- Runner under one side of a 68 kg crop-spraying drone; it joins two legs and carries a rubber foot at each end.
- Datum: the runner's middle, x along it.
- Leg joints: sleeves of 20.1 bore, 44 long, centred at x = ±190. Each is fixed from the outboard side, 15.5 toward -x from its centre.
- Feet: stretched over the ends, bore 19.2, 45 deep. They should touch the ground at x = ±324, which is 7 beyond the end they sit on.
- Ground lies 22 below the axis.
- Hard landing: 500 N upward at each foot, with the legs holding down.
- Wet soil, stubble and chemicals; it is the first thing to be bent and replaced.
- Needed: 1,200 a year.

Each foot pushes up 324 - 190 = 134 mm outside its leg, so the runner sees 500 N x 134 mm = 67 N m at the leg and at most that along the span between. The sleeves and feet call for a 20 mm outside. With a 1.5 mm wall the section modulus is 375 mm³ and the stress 180 MPa, below the roughly 240 MPa at which 6061-T6 yields. A 1 mm wall would reach 250 MPa.

The piece stays as plain as possible because it will be replaced: straight tube, sawn to 634 mm, which puts the feet where they are wanted. It has just two 4.1 mm rivet holes, at x = 174.5 and -205.5, each through the outboard wall only. There they lie near the neutral axis of the upward bending. They are drilled in a jig so that a spare fits the existing joints, and the tube is anodised.

The part in build123d (millimetres):

```python
"""Skid."""

from collections import namedtuple
from math import radians, tan
from build123d import *

X = Vector(1, 0, 0)
Y = Vector(0, 1, 0)
SIDES = (1, -1)
ON_BASE = (Align.CENTER, Align.CENTER, Align.MIN)
PITCH = {3: 0.5, 4: 0.7, 5: 0.8, 6: 1, 10: 1}  # ISO 261: coarse threads, and M10 x 1
RIVET_HOLE_D = 4.1
Drilled = namedtuple("Drilled", "at along d depth kind", defaults=["plain"])
LEG_X = 190
GEAR_WALL = 1.5
SKID_D = 20
SKID_END = 317
TEE_RUN_SCREW = -15.5


def facing(at, direction, x_dir=None):
    """The place at a point whose z axis looks along direction."""
    return Plane(Vector(at), x_dir=x_dir, z_dir=Vector(direction)).location


def peg(at, direction, d, length, draft=0, mode=Mode.ADD):
    """A round boss, pin or bore that narrows by its draft."""
    with Locations(facing(at, direction)):
        if draft:
            Cone(d / 2, d / 2 - length * tan(radians(draft)), length, align=ON_BASE, mode=mode)
        else:
            Cylinder(d / 2, length, align=ON_BASE, mode=mode)


def drill(holes):
    for hole in holes:
        peg(hole.at, hole.along, hole.d, hole.depth, mode=Mode.SUBTRACT)
        if hole.kind.startswith("blind"):
            pitch = PITCH[hole.d] if hole.kind == "blind tap" else 0
            core, depth = hole.d - pitch, hole.depth + 2 * pitch
            peg(hole.at, hole.along, core, depth, mode=Mode.SUBTRACT)
            with Locations(facing(Vector(hole.at) + Vector(hole.along) * depth, hole.along)):
                Cone(core / 2, 0, 0.3 * core, align=ON_BASE, mode=Mode.SUBTRACT)


def wall_hole(on_axis, side, d, tube_d, kind="plain", wall=GEAR_WALL):
    """A hole through one wall of a tube."""
    return Drilled(Vector(on_axis) + side * (tube_d / 2), -side, d, wall + 1 + d * d / tube_d / 3, kind)


SKID_HOLES = [wall_hole(X * (s * LEG_X + TEE_RUN_SCREW), Y, RIVET_HOLE_D, SKID_D) for s in SIDES]
d = SKID_D
wall = GEAR_WALL
start = -SKID_END
end = SKID_END
direction = X
holes = SKID_HOLES

with BuildPart() as part:
    peg(direction * start, direction, d, end - start)
    peg(direction * start, direction, d - 2 * wall, end - start, mode=Mode.SUBTRACT)
    drill(holes)

result = part.part
```
